Please design the hollow bend between a robot's elbow joint and its forearm tube. Zero is the centre of the joint's coupling face, z points into the joint and x along the forearm.

The joint's flange is 111.9 mm across and 6 thick. Ten M5 screws hold it on a 98 circle, every 30° except on the x line, and reach 7 into your part. An M3 screw in its rim, 3.5 above the face toward +x, sets the angle.

The forearm tube lies parallel to x at z = −42 and starts at x = 73.7. It is 75 outside, with a socket 68 across and 29 deep. The two are never parted again, but earth must pass from one to the other.

Two joined pairs of cable plugs lie inside the bend. The joint's peak is 207 N·m. IP54, 1,500 a year.

The shape runs from a 116 mm round port to a 75 mm tube, offset and turned through 90°, and it must be hollow for the plugs. That is a casting with a core: A356, gravity die cast round sand. The walls are 5 mm, down to about 4.5 in the bend, and 12.5 at the port, where the M5 threads need depth. The plugs, joined outside, go in through an 84 mm mouth.

A lip bored to 112 mm centres the flange, and a notch takes its M3 screw. The spigot is 67.9 mm across, which leaves at least 0.05 mm of epoxy all round, over a 28 mm lap. Bored to 57, it sees 207,000 / 15,470 = 13 MPa in bending, before the pin holes.

Epoxy insulates, so two 4 mm cross pins carry the earth. Their holes are reamed together with the tube's, to be tight in both. A 1.7 mm gap before the tube takes a 2 mm O-ring, which seals the lap.

The part in build123d (millimetres):

```python
"""Elbow."""

import functools
import math
from types import SimpleNamespace as Sizes
from build123d import *

SHOULDER_HEIGHT = 121.5
SHOULDER_STEP = 140.5
UPPER_ARM = 408
ELBOW_STEP = 121.5
FOREARM = 376
POSE = (129.5, 16, -106.5, 105, 98.5, -103)  # J1 to J6, from the upright pose
DOWEL_PRESS = 0.02
EPOXY = 0.1  # on the diameter, at least; the laps of the forearm
FLOAT = 0.5  # each way, for the inner ring of the wire tube's bearing
DRAW = 0.3  # under the front ring and the bearing cover, so that their screws clamp the reducer and the bearing
LEAD = 0.4  # lead-in chamfer
THREAD = {
    2: Sizes(pitch=0.4, clear=2.4, head=3.8, key=1.5, sink=4.5),
    2.5: Sizes(pitch=0.45, clear=2.9, head=4.5, key=2, sink=5),
    3: Sizes(pitch=0.5, clear=3.4, head=5.5, key=2.5, sink=6, flats=5.5, hex_high=2),
    4: Sizes(pitch=0.7, clear=4.5, head=7, key=3, sink=7.5, flats=7),
    5: Sizes(pitch=0.8, clear=5.5, flats=8, hex_high=3.5),
    6: Sizes(pitch=1, clear=6.6),
    8: Sizes(pitch=1.25, clear=8.5, head=13, key=6),
}
SNAP_RING = {  # type SW, without lugs
    17: Sizes(t=1.2, groove=16.4, wide=1.75, gap=2),
    30: Sizes(t=1.5, groove=29.2, wide=2.3, gap=3),
}
RING_SHOWN = 4  # black ring between the spanner gap and the housing
RELIEF = 0.2  # of an output flange's middle and of the tube flange in it, so that the coupling bears round its screws alone
LIP_WALL = 2
COUPLING_ANGLES = [a for a in range(0, 360, 30) if a % 180]
BOARD_T = 1.6
BOLT_ENGAGE = 1.5  # pitches of thread beyond a screw's tip
LARGE = Sizes(
    name="Large", barrel=59.5, neck=58, wall=4, room=54.9, blend=3, rim=49, rim_r=59.5, arch=(-60, -28),
    face=-79.5, port=61, lip=5, plate=6, gap=6, hub=9,
    coupling=Sizes(r=49, d=5, length=14, washer=(9, 1), eye=10, boss=4.2, clock=3, clock_at=3.5),
    ribs=Sizes(inner=17, middle=41, t=3, corner=1.8, last_spoke=45, floor=22, front_pins=[(45, 51, 2.9, 8)], rear_pins=[(42, 43, 4.6, 14), (45, 51.5, 3.6, 10), (35, 49, 2.9, 8.5)]),
    gear=Sizes(size=25, ratio=121, r=55, pitch=31.75, spline_r=42.5, spline=10, pilot=35, race=44, roller=5, bearing=19.5, brim=3.5, brim_r=45,
               bolt_r=51, bolts=12, d=4, length=40, out_r=38.5, out_angles=[22.5 * k + 11.25 for k in range(16)], out_length=20, cam=12),
    motor=Sizes(r=35, stack=25, turns=5, gap_r=25.5, bore=20, rim=2, at=-13),
    shaft=Sizes(end=25, journal=30, bore=17, key=(3, 10, 1.8), flat=1),
    bearing=(30, 42, 7), preload=(35, 41.6, 0.5, 2), carrier=6, cover=Sizes(r=33.5, bore=19.2, t=2.5, screw_r=29, screw=3, length=8),
    seals=Sizes(output=(85, 92, 4), motor=(30, 37, 4), nose=(25, 32, 4)),
    tube=Sizes(d=15.875, end=15, bore=12.5, flange=23, t=2.5, screw_r=19, screw=3, length=8, bearing=(15, 21, 4)),
    deck=30, rear=Sizes(r=54, t=8, flat=45, screw_r=49, screw=4, length=16, boss=(27, 3), angles=(35, 105, 165, 195, 285, 325), slot_r=31.5, slot_w=12, slot_at=180, slot_span=48),
    brake=Sizes(tip=20.5, plates=34, spring=(33, 0.46, 6), guide=(8, 8), over_guide=2.5, at=75),
    solenoid=Sizes(long=20, wide=16, high=15, coil=12.4, pin=5, stroke=2, core=10, spring=(1.7, 2.1, 6), holes=((5, 5.5), (15, -5.5))),
    dowels=Sizes(r=49, angles=(120, 255), length=30),
    posts=Sizes(r=47, angles=(45, 135, 225, 315), d=4, lower=20, upper=15, stud=6, socket=8, screw=8),
    board=54, window=20,
    sockets=Sizes(port_power=(29, -2, 0), tube_power=(-9, 32, 286), port_bus=(38, 14, 0), tube_bus=(4, 28, 90), motor=(-35, -16.5, 90), hall=(-39, 22, 180), brake=(-9, 45, 90)),
    leads=Sizes(r=30, motor_at=186, hall_at=162, pitch=2.8, motor=68, hall=66, brake=45, tube=145, tube_power=31, tube_bus=39, port_power=38, port_bus=50),
    cap=Sizes(top=84, seat=3, well=4.75),
)
SMALL = Sizes(
    name="Small", barrel=39, neck=37.5, wall=3, room=35.8, blend=3.5, rim=31, rim_r=39.5, arch=(-42, -26),
    face=-60.5, port=42, lip=4, plate=5, gap=5, hub=8.5,
    coupling=Sizes(r=31, d=3, length=10, washer=(6, 0.5), eye=7, boss=3.2, clock=2.5, clock_at=2.5),
    ribs=Sizes(inner=10.5, middle=25.5, t=2, corner=1, last_spoke=67.5, floor=14, front_pins=[(54, 30.8, 5.4, 5.5)], rear_pins=[]),
    gear=Sizes(size=14, ratio=101, r=35, pitch=17.8, spline_r=25, spline=6, pilot=19.3, race=26.8, roller=3.5, bearing=14, brim=2.5, brim_r=28,
               bolt_r=32, bolts=8, d=3, length=30, out_r=22, out_angles=[90 * k + a for k in range(4) for a in (30, 60)], out_length=16, cam=9),
    motor=Sizes(r=25, stack=14, turns=4, gap_r=17.5, bore=13, rim=1.6, at=-11),
    shaft=Sizes(end=15, journal=17, bore=10.3, key=(2, 8, 1.2), flat=0.5),
    bearing=(17, 26, 5), preload=(21.4, 25.6, 0.3, 1.4), carrier=5, cover=Sizes(r=23.5, bore=11.6, t=2, screw_r=20, screw=2, length=6),
    seals=Sizes(output=(50, 56, 3), motor=(17, 23, 3), nose=(15, 19, 3)),
    tube=Sizes(d=9.525, end=8, bore=6.2, flange=14, t=2, screw_r=11.3, screw=2, length=6, bearing=(8, 12, 3.5)),
    deck=19, rear=Sizes(r=34, t=7, flat=28, screw_r=30, screw=3, length=12, boss=(21, 0), angles=(35, 157.5, 202.5, 325), slot_r=20.2, slot_w=8, slot_at=180, slot_span=50),
    brake=Sizes(tip=13.3, plates=21, spring=(19.5, 0.22, 4.5), guide=(7, 5), over_guide=1.5, at=105),
    solenoid=Sizes(long=14, wide=12, high=12, coil=9.4, pin=5, stroke=1.6, core=7, spring=(1.7, 2.1, 4.5), holes=((3.5, 4.4), (10.5, -4.4))),
    dowels=Sizes(r=29.5, angles=(79, 252), length=24),
    posts=Sizes(r=30, angles=(60, 180, 300), d=3, lower=15, upper=12, stud=6, socket=6, screw=6),
    board=34, window=14,
    sockets=Sizes(port_power=(22, -13.5, 90), tube_power=(-18, 20.5, 311), port_bus=(23.5, 10, 0), tube_bus=(-2, 21, 90), motor=(-17, -18, 145), hall=(-23, 11, 180), brake=(-7, 25, 90)),
    leads=Sizes(r=20.5, motor_at=197, hall_at=163, pitch=1.6, motor=45, hall=47, brake=30, tube=111, tube_power=26, tube_bus=33, port_power=40, port_bus=45),
    cap=Sizes(top=61, seat=2, well=3.6),
)
BRAKE = Sizes(teeth=3, free=80, t=1.9, lining=0.8, plate=0.91, turns=5, clear=0.4, nose=0.5, floor=2, frame=1.2, collar=(3, 2))  # free: degrees through which the pin may drop between two teeth
ENCODER = Sizes(output=14.5, output_read=11.24, output_gap=1.3, motor=(15.5, 19), motor_read=17.19, motor_gap=1.5, t=1.7, hub=3.2, screw=(2, 3), angles=(135, 225))  # gaps: under the board
SEAM = Sizes(step=1, t=0.9, grip=0.3, belly=0.6, clear=0.3, split=1.2, stretch=0.4, squeeze=0.2, band=1.7, foot=1.3, lip=(1.2, 1), tip=0.4)  # the ring and the band's lips
CARRIER_PILOT = 3
for m in (LARGE, SMALL):  # the stack along a module's axis, from the output face to the cap
    m.spigot = m.neck - LIP_WALL
    m.grip = m.plate + m.coupling.washer[1]
    m.ring = m.face + m.plate + m.gap
    m.end = m.ring + RING_SHOWN
    m.seam = m.plate + m.gap + SEAM.step - m.lip  # width of the groove between a port's lip and the shoulder opposite
    m.tube_face = m.face + RELIEF
    m.tube_seat = m.tube_face + m.tube.t
    m.spline = m.face + m.hub
    m.inner = m.spline + m.gear.spline
    m.outer = m.inner + 1
    m.brim = m.outer + m.gear.bearing
    m.front = m.brim + m.gear.brim
    m.seat = m.front + m.carrier
    m.sunk = m.gear.d + 0.2
    m.gear.angles = [(k + 0.5) * 360 / m.gear.bolts for k in range(m.gear.bolts)]
    m.cam = m.spline + 1.5
    m.key_at = m.cam + m.gear.cam / 2
    m.nose_seal = m.spline - 1.5 - m.seals.nose[2]
    m.nose = m.nose_seal - 0.3
    m.front_bearing = m.seat - 2.5 - m.bearing[2]
    m.snap_ring = m.front_bearing - SNAP_RING[m.shaft.journal].t
    m.motor_seal = m.snap_ring - 1 - m.seals.motor[2]
    m.pilot = m.seat + CARRIER_PILOT
    m.cover_top = m.pilot + DRAW + m.cover.t
    m.stator_top = m.motor.at + m.motor.stack
    m.top = m.deck + m.rear.t
    m.pin = m.deck + BRAKE.floor + m.solenoid.high / 2
    m.wheel = m.pin - BRAKE.t / 2
    m.linings = (m.wheel - BRAKE.lining, m.wheel + BRAKE.t)
    m.plates = (m.linings[0] - BRAKE.plate, m.linings[1] + BRAKE.lining)
    m.wheel_clip = m.plates[1] + BRAKE.plate
    m.spring = m.plates[0] - m.brake.spring[2]
    m.rear_bearing = m.spring - m.bearing[2]
    m.brake.root = m.brake.tip - m.solenoid.stroke
    m.chamber = m.brake.tip + BRAKE.clear + BRAKE.nose  # radius of the wall round the brake wheel
    m.wall_top = m.pin + m.brake.guide[0] / 2 + m.brake.over_guide
    m.board_at = m.top + m.posts.lower
    m.track = m.board_at - ENCODER.output_gap
    m.output_hub = m.track - ENCODER.t - ENCODER.hub
    m.tail = m.output_hub - FLOAT
    m.motor_hub = m.tail - ENCODER.hub
    m.flat_from = m.plates[0] - 1.5
    m.tube_shoulder = m.tail - m.tube.bearing[2] - FLOAT
    m.post_top = m.board_at + BOARD_T + m.posts.upper
PLATE = Sizes(t=9.53, wide=345, front=98, centre=45, edge=0.5, hole=9, sink=18.5, hole_r=70, hole_angles=(25, 90, 155, 205, 270, 335))  # let into the table top
FORE_TUBE = Sizes(d=75, bore=66.7, socket=68, lap=28, cord=2, trim=1.7, pin=4, pin_long=8)
ELBOW = Sizes(end=72, wall=5, mouth=42, flange=12.5, bore=28.5)
ELBOW_DROP = ELBOW_STEP + LARGE.face  # from the port face to the forearm's centre line
ELBOW_ROWS = [  # oval sections: an inner point and an outer point (x, z), and the half width
    ((58, LARGE.lip), (-58, LARGE.lip), 58), ((58, 2.6), (-57.8, -6), 58), ((58.3, 0.7), (-54.5, -22), 55), ((59, -1.2), (-47, -39), 50.5), ((60.2, -2.6), (-34, -55), 46),
    ((61.8, -3.6), (-17, -68), 42), ((63.6, -4.2), (3, -75.7), 39.3), ((66, -4.5), (26, -79.1), 37.8), ((69, -4.5), (49, -79.5), 37.5), ((72, -4.5), (72, -79.5), 37.5),
]
UP = (Align.CENTER, Align.CENTER, Align.MIN)
CUT = Mode.SUBTRACT


def polar(r, degrees):
    return r * math.cos(math.radians(degrees)), r * math.sin(math.radians(degrees))


def circle_of(r, angles, z=0):
    return [Pos(*polar(r, a), z) * Rot(0, 0, a) for a in angles]


def radial(r, angle, z):
    """On a cylinder, with z pointing outward."""
    return Rot(0, 0, angle) * Pos(r, 0, z) * Rot(0, 90, 0)


def chamfered(points):
    """A closed outline of (r, z) corners; a third number chamfers its corner."""
    out = []
    for k, (r, z, *size) in enumerate(points):
        for other in (points[k - 1], points[(k + 1) % len(points)]) if size else ():
            share = size[0] / math.hypot(other[0] - r, other[1] - z)
            out.append((r + (other[0] - r) * share, z + (other[1] - z) * share))
        if not size:
            out.append((r, z))
    return out


def half_section(points):
    return Face(Wire.make_polygon([(r, 0, z) for r, z in chamfered(points)]))


def tap_drill(d):
    return round((d - THREAD[d].pitch) * 20) / 20 if d < 4 else round(d - THREAD[d].pitch + 0.01, 1)


@functools.cache
def tapped(d, depth):
    """A blind thread that runs down from z = 0, with the tap drill's run-out and point."""
    core, end = tap_drill(d) / 2, depth + 1.6 * THREAD[d].pitch
    return Solid.revolve(half_section([(0, 0), (d / 2, 0), (d / 2, -depth), (core, -depth), (core, -end), (0, -end - 0.6 * core)]), 360, Axis.Z)


def thread_depth(d, engaged):
    return round(engaged + BOLT_ENGAGE * THREAD[d].pitch + 0.05, 1)


def port_plane(m):
    """The side port's face; its x points to the cap."""
    return Plane((m.port, 0, 0), x_dir=(0, 0, 1), z_dir=(1, 0, 0))


@functools.cache
def port_cuts(size, bored=True):
    """What is machined in every side port, from its face at z = 0: centring bore, ten threads and the clocking notch."""
    m = MODULES[size]
    with BuildPart() as cuts:
        if bored:
            revolve(half_section([(0, 0), (m.spigot, 0), (m.spigot, m.lip, LEAD), (m.neck + 2, m.lip), (m.neck + 2, m.lip + 3), (0, m.lip + 3)]), Axis.Z)
        with Locations(*circle_of(m.coupling.r, COUPLING_ANGLES)):
            add(tapped(m.coupling.d, thread_depth(m.coupling.d, m.coupling.length - m.grip)))
        with Locations((m.neck, 0, 0.5)):
            Box(8, m.coupling.clock + 0.3, m.lip, align=UP)
    return cuts.part


def elbow_body(wall=0):
    """The bend from the large port to the forearm; with a wall, the room inside it."""
    rings = []
    for (x0, z0), (x1, z1), half in ELBOW_ROWS:
        plane = Plane(((x0 + x1) / 2, 0, (z0 + z1) / 2), x_dir=(x0 - x1, 0, z0 - z1), z_dir=(z0 - z1, 0, x1 - x0))
        a, b = math.hypot(x0 - x1, z0 - z1) / 2 - wall, half - wall
        frame = [plane.from_local_coords(p) for p in ((a, 0), (a, b), (0, b), (-a, b), (-a, 0), (-a, -b), (0, -b), (a, -b), (a, 0))]
        rings.append(Wire([Edge.make_bezier(*frame[k:k + 3], weights=[1, math.sqrt(0.5), 1]) for k in range(0, 8, 2)]))
    return Solid.make_loft(rings)


ELBOW_OUTLET = Pos(ELBOW.end, 0, -ELBOW_DROP) * Rot(0, 90, 0)
PIN_ANGLES = (-40, 40)  # cross pins of the bonded laps: tight in tube and spigot, so that they carry the earth across the epoxy; their ends painted over
PIN_HOLE = FORE_TUBE.pin - DOWEL_PRESS


def elbow_room():
    with BuildPart() as room:
        add(elbow_body(ELBOW.wall))
        split(bisect_by=Plane.XY.offset(-ELBOW.flange), keep=Keep.BOTTOM)
        split(bisect_by=Plane.YZ.offset(ELBOW.end - ELBOW.wall - 1), keep=Keep.BOTTOM)
        with Locations((0, 0, -ELBOW.flange - 4)):
            Cylinder(ELBOW.mouth, 60, align=UP)
        with Locations(ELBOW_OUTLET * Pos(0, 0, -12)):
            Cylinder(ELBOW.bore, 80, align=UP)
    return room.part


MODULES = {"Large": LARGE, "Small": SMALL}


def port_of(module, m):
    return module * port_plane(m).location


def on_output(output, m):
    """The module whose side port is screwed to this output flange."""
    return output * Pos(0, 0, m.face) * port_plane(m).location.inverse()


BASE = Pos(0, 0, PLATE.t)
OUT1 = BASE * Pos(0, 0, SHOULDER_HEIGHT) * Rot(0, 0, 90)
J1 = OUT1 * Rot(0, 0, POSE[0])
OUT2 = port_of(J1, LARGE) * Pos(0, 0, SHOULDER_STEP - LARGE.port)
J2 = OUT2 * Rot(0, 0, POSE[1])
J3 = J2 * Pos(UPPER_ARM, 0, 0) * Rot(0, 0, 180)
OUT3 = J3 * Rot(0, 0, 180 + POSE[2])
J4 = OUT3 * Pos(FOREARM, 0, -ELBOW_STEP) * Rot(0, 180, 0)
OUT4 = J4 * Rot(0, 0, POSE[3])
J5 = on_output(OUT4, SMALL)
OUT5 = J5 * Rot(0, 0, POSE[4])
J6 = on_output(OUT5, SMALL)
OUT6 = J6 * Rot(0, 0, POSE[5])
HOUSINGS, OUTPUTS = [J1, J2, J3, J4, J5, J6], [OUT1, OUT2, OUT3, OUT4, OUT5, OUT6]
COLLARS = [port_of(J2, LARGE), port_of(J3, LARGE)]
FITTING_AT = port_of(J4, SMALL)
LARGE.housings, LARGE.outputs, SMALL.housings, SMALL.outputs = HOUSINGS[:3], OUTPUTS[:3], HOUSINGS[3:], OUTPUTS[3:]
LARGE.seams = [out * Pos(0, 0, LARGE.face) for out in LARGE.outputs] + COLLARS
SMALL.seams = [out * Pos(0, 0, SMALL.face) for out in SMALL.outputs] + [FITTING_AT]

with BuildPart() as spigot:
    r, end = FORE_TUBE.socket / 2 - EPOXY / 2, FORE_TUBE.trim + FORE_TUBE.lap
    revolve(half_section([(0, 0), (FORE_TUBE.d / 2 - FORE_TUBE.cord, 0), (FORE_TUBE.d / 2 - FORE_TUBE.cord, FORE_TUBE.trim), (r, FORE_TUBE.trim), (r, end, LEAD), (0, end)]), Axis.Z)
with BuildPart() as elbow:
    add(elbow_body())
    with Locations(ELBOW_OUTLET):
        add(spigot.part)
    add(elbow_room(), mode=CUT)
    add(port_cuts("Large"), mode=CUT)
    with Locations(*[ELBOW_OUTLET * radial(r, a, FORE_TUBE.trim + FORE_TUBE.lap / 2) for a in PIN_ANGLES]):
        Cylinder(PIN_HOLE / 2, 14, mode=CUT)

result = elbow.part
```
